The cooler's condenser blows its warm air forward, and all of it has to go down a chute instead of back into the vehicle's nose. Design the piece between them, 1,000 a year.

The datum is the condenser's top, on the middle of its coil's width; forward is -x. The coil is 260 mm wide and stands from x = -70 to -20. The tray under everything lies at z = -240. The condenser's base plate is 14 mm high, 420 mm wide and reaches forward to x = -75. The chute's mouth in the tray spans x = -241 to -127 and y = -128 to 24. Two M5 threads are free in the coil's top at x = -55, y = ±70. The air is at about 60 °C. The part carries only itself, but the vehicle shakes, and the piece must come off for cleaning the coil.

This is a hood with three walls and a roof, open toward the coil and at the foot. With no load but shaking, 0.91 mm 5052 sheet is enough, and it neither rusts nor minds 60 °C.

- The walls are 264 mm apart outside, which leaves 1 mm of play on each side of the coil, and they lap it by 25 mm so that little air escapes.
- The front wall passes 2 mm ahead of the chute's mouth.
- The walls end 2 mm above the tray, and all three stand on a self-adhesive EPDM sponge strip 6 mm wide and 3 mm thick, stuck to the tray. A bare gap of 0.3 mm would not keep the hood off its feet. The roof reaches 174 mm past the coil from two screws, and under the hood's 0.5 kg its front would sink by about 3.5 mm untaped; tape stiffens the sides, but not the roof's hold at the screws. The front foot would land on the tray and rattle. The strip is thicker than the gap, so the feet rest on it, and the thin roof gives by what the sponge does not. In front the strip is laid against the edge of the chute's mouth, so that it does not hang over it.
- A notch 14 mm high clears the top of the condenser's base plate by the same 2 mm, so that the walls don't rattle on it either. Ahead of the plate they have only 0.5 mm, so cloth tape is folded over their edges there, to keep metal off metal.

The roof folds over from the front wall, and the open seams along the sides are taped. Two 5.5 mm holes take the M5 screws, and with these out it lifts off.

CAD program (OpenSCAD, mm):

```openscad
// Air duct. A hood from the condenser's top at z = 0 down to the tray, so that all warm air goes into the chute. Its seams are taped

$fn = 96;
eps = 0.01;

THIN = 0.91;
DECK_FRONT = -1060;
CHUTE_L = 114.3;
CHUTE_BACK = DECK_FRONT - 2;
CLEAR = 5.5;
SIDES = [-1, 1];

COOLER_X = -935;
COIL_W = 260;
COIL_TOP = 240;
DUCT_SCREW_X = -55;
DUCT_SCREWS = [for (s = SIDES) [DUCT_SCREW_X, s * 70]];
FOOT_GAP = 2;  // over the tray, where the walls stand on a sponge strip 3 thick, and over the condenser's base plate

half = COIL_W / 2 + 2 * THIN + 0.2;
front = CHUTE_BACK - CHUTE_L - 3 - COOLER_X;
back = DUCT_SCREW_X + 10;
drop = COIL_TOP - FOOT_GAP;

bend_x = front + 2 * THIN;  // centre of the bends, THIN inside and 2 * THIN outside

// Points of an arc about c, from angle a to angle b.
function arc(c, r, a, b, n = $fn / 4) =
    [for (i = [0:n]) let (t = a + (b - a) * i / n) c + r * [cos(t), sin(t)]];

// Front and side walls, seen from above.
module wall_section() {
    left = [bend_x, half - 2 * THIN];
    right = [bend_x, 2 * THIN - half];
    polygon(concat(
        [[back, half]],
        arc(left, 2 * THIN, 90, 180),
        arc(right, 2 * THIN, 180, 270),
        [[back, -half], [back, THIN - half]],
        arc(right, THIN, 270, 180),
        arc(left, THIN, 180, 90),
        [[back, half - THIN]]
    ));
}

// Top sheet with its front flange, seen from the side.
module top_section() {
    c = [bend_x, -THIN];
    polygon(concat(
        [[back, THIN]],
        arc(c, 2 * THIN, 90, 180),
        [[front, -20], [front + THIN, -20]],
        arc(c, THIN, 180, 90),
        [[back, 0]]
    ));
}

difference() {
    union() {
        translate([0, 0, -drop])
            linear_extrude(height = drop - 2 * THIN)
                wall_section();
        rotate([90, 0, 0])
            linear_extrude(height = 2 * (half - 3 * THIN), center = true)
                top_section();
    }

    // Room for the condenser's base plate
    translate([-75.5, -half - eps, -COIL_TOP])
        cube([75.5, 2 * (half + eps), 14 + FOOT_GAP]);

    for (p = DUCT_SCREWS)
        translate([p[0], p[1], -eps])
            cylinder(d = CLEAR, h = THIN + 2 * eps);
}
```
